Three infrared sensors at the tail of a research car need a common carrier. Take x rearward from the middle between the axles, y from the centre line and z from the floor.

- Each sensor is 44.5 mm over its ears, with M3 holes 37 mm apart, and stands out 13.5 mm. One looks back at z 57. Two look sideways, centred at x 114.5, z 87.5.
- Sensor faces stay within y ±97.5, and at least 9 mm ahead of the bumper's end at x 213.
- The carrier fixes to upright sheet faces at y ±80. On each side there is an M3 nut at x 133, z 87.5 and an M3 clearance hole at x 80, z 65.
- A deck lies below: level at z 80.5 from x 103 to 159, then falling at 48° to x 190. Ahead of x 103 it drops at 62°. The carrier must not rattle on it.
- Besides the sensors, 4 g each, it bears only handling.

The sensors look three ways and weigh almost nothing, so one strip of 1.52 mm aluminium 5052 goes round the tail. It is laser cut and has six bends, made from the ends inward.

The flats follow the sensors. The tail flat is 50 mm between its corners and each side 51 mm; both take the 44.5 mm ears clear of the bends. The tail flat stands at x 190, so the sensor ends at 203.5, 9.5 mm short of the bumper.

Spacers of 2 mm hold the sides off the upright faces, which leaves room behind for the head of a sensor screw. The side sensors then end at y 97.0, just inside the limit.

At x 133 one screw holds both the sensor and the fence. A low ear runs forward to the second screw at x 80. The lower edge follows the deck with a 0.8 mm gap, so the two do not rattle.

The model, in FreeCAD:

```python
"""Rear fence."""

import math
import FreeCAD as App
import Part
from FreeCAD import Vector

M3_CLEAR = 3.4
SHEET = 1.52
BEND_R = 1.52
SETBACK = SHEET + BEND_R  # from the outside of a square bend to its flat
BRACE_Z = 62
BRACE_T = 2
BRACE_POST_H = 15
DECK_Z = BRACE_Z + BRACE_T + BRACE_POST_H
DECK_TOP = DECK_Z + SHEET
SLOPE = 48
FENCE_GAP = 0.8
REAR_DECK = dict(root=88, apron=103, apron_angle=62, crest=159, tip=190)
WALL_Y = 80
FENCE_SPACER = 2
REAR_FENCE_Y = WALL_Y + FENCE_SPACER + SHEET  # the side sensors stay within the bumpers' width
REAR_FENCE = [(91, REAR_FENCE_Y, 97), (142, REAR_FENCE_Y, 97), (173, 62, 91), (190, 25, 73), (190, 0, 73)]
RANGER_PITCH = 37  # Sharp GP2D12 ears
TAIL_RANGER_Z = 57
SIDE_RANGER = (-114.5, 87.5)
FENCE_SCREW = (-80, 65)
Z = Vector(0, 0, 1)
SIDES = (1, -1)


def outline(points):
    """A polygon face in XY; a third number rounds that corner."""
    edges, ends = [], []
    for i, (x, y, *radius) in enumerate(points):
        corner = Vector(x, y, 0)
        if radius:
            r = radius[0]
            back = (Vector(*points[i - 1][:2]) - corner).normalize()
            ahead = (Vector(*points[(i + 1) % len(points)][:2]) - corner).normalize()
            middle = (back + ahead).normalize()
            half = back.getAngle(ahead) / 2
            a = corner + back * (r / math.tan(half))
            b = corner + ahead * (r / math.tan(half))
            edges.append(Part.Arc(a, corner + middle * (r / math.sin(half) - r), b).toShape())
            ends.append((a, b))
        else:
            ends.append((corner, corner))
    for (_, a), (b, _) in zip(ends, ends[1:] + ends[:1]):
        edges.append(Part.LineSegment(a, b).toShape())
    return Part.Face(Part.Wire(Part.sortEdges(edges)[0]))


def fold(u, top, floor, angle):
    """The bend along the upright edge at u of a flat that lies in XY."""
    a, b = Vector(u, top, 0), Vector(u, floor, 0)
    face = Part.Face(Part.makePolygon([a, b, b + Z * SHEET, a + Z * SHEET, a]))
    return face.revolve(Vector(u, 0, SETBACK), Vector(0, -1, 0), angle)


def setback(angle):
    return SETBACK * math.tan(math.radians(angle) / 2)


def deck_height(x, deck):
    """The top of a deck at x, with its arches taken as corners."""
    return DECK_TOP - max(x - deck["crest"], 0) * math.tan(math.radians(SLOPE)) - max(deck["apron"] - x, 0) * math.tan(math.radians(deck["apron_angle"]))


def facets(corner_list):
    """For each facet of a fence's left half: the placement of its outer plane (x along it, y up, z inward), its length and the turn that follows it."""
    runs = [Vector(*b[:2]) - Vector(*a[:2]) for a, b in zip(corner_list, corner_list[1:])]
    turns = [math.degrees(a.getAngle(b)) for a, b in zip(runs, runs[1:])] + [0]
    return [(App.Placement(Vector(*c[:2]), App.Rotation(run, Z, run.cross(Z), "ZXY")), run.Length, turn) for c, run, turn in zip(corner_list, runs, turns)]


def fence_half(corner_list, deck, start, holes):
    """The left half of a fence that stands clear of its deck. start: the outline of its free end, from top to bottom."""
    def foot(plane, u):
        return max(deck_height(plane.multVec(Vector(u, 0, depth)).x, deck) for depth in (0, SHEET)) + FENCE_GAP

    solids = []
    begin, low = 0, None
    for k, (plane, length, turn) in enumerate(facets(corner_list)):
        end, tops = length - setback(turn), (corner_list[k][2], corner_list[k + 1][2])
        floor = max(foot(plane, end), 43.5) if turn else low
        lower = start if k == 0 else [(begin, tops[0]), (begin, low)]
        if k == 1:
            x_dir = plane.Rotation.multVec(Vector(1, 0, 0))
            lower = lower + [((deck["crest"] - plane.multVec(Vector(0, 0, SHEET)).x) / x_dir.x, DECK_TOP + FENCE_GAP)]
        facet = outline([*lower, (end, floor), (end, tops[1])]).extrude(Z * SHEET)
        for u, z, d in holes.get(k, ()):
            facet = facet.cut(Part.makeCylinder(d / 2, SHEET + 2, Vector(u, z, -1)))
        solids.append(facet.transformed(plane.toMatrix()))
        if turn:
            solids.append(fold(end, tops[1], floor, turn).transformed(plane.toMatrix()))
        begin, low = setback(turn), floor
    return solids[0].multiFuse(solids[1:]).removeSplitter()


def end_ranger_holes(corner_list, z):
    half = corner_list[-2][1]
    return [(half - RANGER_PITCH / 2, z, M3_CLEAR)]


def slot_overall(length, width):
    """A slot face in XY, centred on the origin."""
    r = width / 2
    c = length / 2 - r
    return Part.Face(Part.Wire([
        Part.LineSegment(Vector(-c, -r, 0), Vector(c, -r, 0)).toShape(),
        Part.Arc(Vector(c, -r, 0), Vector(c + r, 0, 0), Vector(c, r, 0)).toShape(),
        Part.LineSegment(Vector(c, r, 0), Vector(-c, r, 0)).toShape(),
        Part.Arc(Vector(-c, r, 0), Vector(-c - r, 0, 0), Vector(-c, -r, 0)).toShape(),
    ]))


x, _, top = REAR_FENCE[0]
screw = (-FENCE_SCREW[0] - x, FENCE_SCREW[1])
start = [(0, top, 1), (0, 86, 2), (-9, 85, 4), (screw[0] - 6, 68, 8), (screw[0] - 5, 59, 4), (-1, 59), (REAR_DECK["apron"] - x - 2.5, DECK_TOP - 3, 12), (REAR_DECK["apron"] - x + 5, DECK_TOP + FENCE_GAP, 12)]
holes = {0: [(*screw, M3_CLEAR), *[(-SIDE_RANGER[0] - x + s * RANGER_PITCH / 2, SIDE_RANGER[1], M3_CLEAR) for s in SIDES]], 1: [(30, 80, 2.5)], 3: end_ranger_holes(REAR_FENCE, TAIL_RANGER_Z)}
fence = fence_half(REAR_FENCE, REAR_DECK, start, holes)
plane = facets(REAR_FENCE)[2][0]
slot = slot_overall(13, 6).extrude(Z * SHEET)
slot_place = plane * App.Placement(Vector(27, 71, 0), App.Rotation(Z, -25))
fence = fence.cut(slot.transformed(slot_place.toMatrix()))
fence = fence.fuse(fence.mirror(Vector(0, 0, 0), Vector(0, 1, 0))).removeSplitter()

result = fence
Part.show(result)
```
